This piece joins a rover's steering shaft to the wheel drive beneath it, and turns with both. Datum: steering axis, and the shaft's flange face, which looks down; x points to the wheel.

- Flange: 50 mm pilot, 3 long; eight M6 threads on a 74 circle, 10 mm deep.
- Wheel drive: a flat saddle from x = 21.5 to 105, 72 wide, 16 mm below the flange face. M8 threads at x = 66 and 86, y = ±26; 8 mm dowels on y = 0 at the same x.
- Steering must stop mechanically at 92° each way. Fixed edges for this stand at x = −45, from y = ±42 to ±62, starting 22 mm above the flange face.
- The wheel's cable is clamped at x = −86 with an M5 screw.
- Loads: 1,230 N upward at x = 144; 740 N sideways at the ground, 330 mm below the flange face.
- Sand and knocks from stones. 8 a year.

Flange and saddle are parallel and 16 mm apart, so a plain 16 mm plate fills the space. A fork over the wheel would only add length.

The saddle covers some of the flange screws, so all eight heads sink 6 mm from below and lie flush. M6 × 20 screws then use the full 10 mm of thread.

For the stops I bore two holes for 12 mm pins, 68 mm from the axis at ±33°. After 92° a pin's centre is at x = 68 cos 125° = −39, and its side meets the edge at −45.

The row of pin holes is the weak section, about 73 mm net. Upward load gives 1,230 × 87 = 107 N m and the side load 740 × 322 = 238 N m. Over 73 × 16² / 6 = 3,110 mm³ that is about 111 MPa. 7075-T6 leaves a wide margin for stones.

Milling bores the pilot, dowel and pin holes in one set-up. A narrow tail carries the cable's thread.

The model, in OpenSCAD:

```openscad
// Knuckle. z = 0 is its lower face, on the saddle; the shaft's flange face lies at z = 16.

$fn = 96;
eps = 0.01;

CLEAR_M6 = 6.6;
CLEAR_M8 = 9;
SINK_M6 = 11;  // counterbores for cap screws
LEAD = 0.5;  // lead-in chamfers
PRESS = 0.02;
DOWEL_PLAY = 0.03;  // on the hole that slides over a dowel
FLANGE_SCREWS = 8;
FLANGE_PCD = 74;
PILOT_D = 50;
SADDLE_X = [66, 86];
SADDLE_Y = 26;
KNUCKLE_T = 16;
KNUCKLE_R = 60;
KNUCKLE_END = 102;
KNUCKLE_W = 80;
CORNER_R = 10;
TAIL_X = -86;  // the knuckle's tail carries the last clamp of the wheel's cable
TAIL_R = 12;
STOP_R = 68;  // the pins meet the fixed edges at 92 degrees
STOP_ANGLE = 33;
STOP_D = 12;

// Places on a bolt circle.
function circle_of(pcd, count) =
    [for (k = [0 : count - 1]) let (t = (k + 0.5) * 360 / count) pcd / 2 * [cos(t), sin(t)]];

SADDLE_SCREWS = [for (x = SADDLE_X, s = [-1, 1]) [x, s * SADDLE_Y]];
STOP_PINS = [for (s = [-1, 1]) STOP_R * [cos(s * STOP_ANGLE), sin(s * STOP_ANGLE)]];

// Holes from the lower face upwards, right through unless a depth is given.
module drill(points, d, depth = KNUCKLE_T + eps) {
    for (p = points)
        translate([p[0], p[1], -eps])
            cylinder(d = d, h = depth + eps);
}

module counterbore(points, clear, sink, sunk) {
    drill(points, clear);
    drill(points, sink, sunk);
}

// Bored seat with a lead-in at the upper face.
module seat(d) {
    drill([[0, 0]], d, $fn = 192);
    translate([0, 0, KNUCKLE_T - LEAD])
        cylinder(r1 = d / 2, r2 = d / 2 + LEAD + eps, h = LEAD + eps, $fn = 192);
}

module outline() {
    hull() {
        translate([TAIL_X, 0]) circle(TAIL_R);
        circle(KNUCKLE_R, $fn = 360);
        for (s = [-1, 1])
            translate([KNUCKLE_END - CORNER_R, s * (KNUCKLE_W / 2 - CORNER_R)])
                circle(CORNER_R);
    }
}

difference() {
    linear_extrude(KNUCKLE_T) outline();
    seat(PILOT_D);
    drill([[TAIL_X, 0]], 5);  // tapped M5
    counterbore(circle_of(FLANGE_PCD, FLANGE_SCREWS), CLEAR_M6, SINK_M6, 6);
    drill(SADDLE_SCREWS, CLEAR_M8);
    drill([for (x = SADDLE_X) [x, 0]], 8 + DOWEL_PLAY);  // reamed
    drill(STOP_PINS, STOP_D - PRESS);  // reamed
}
```
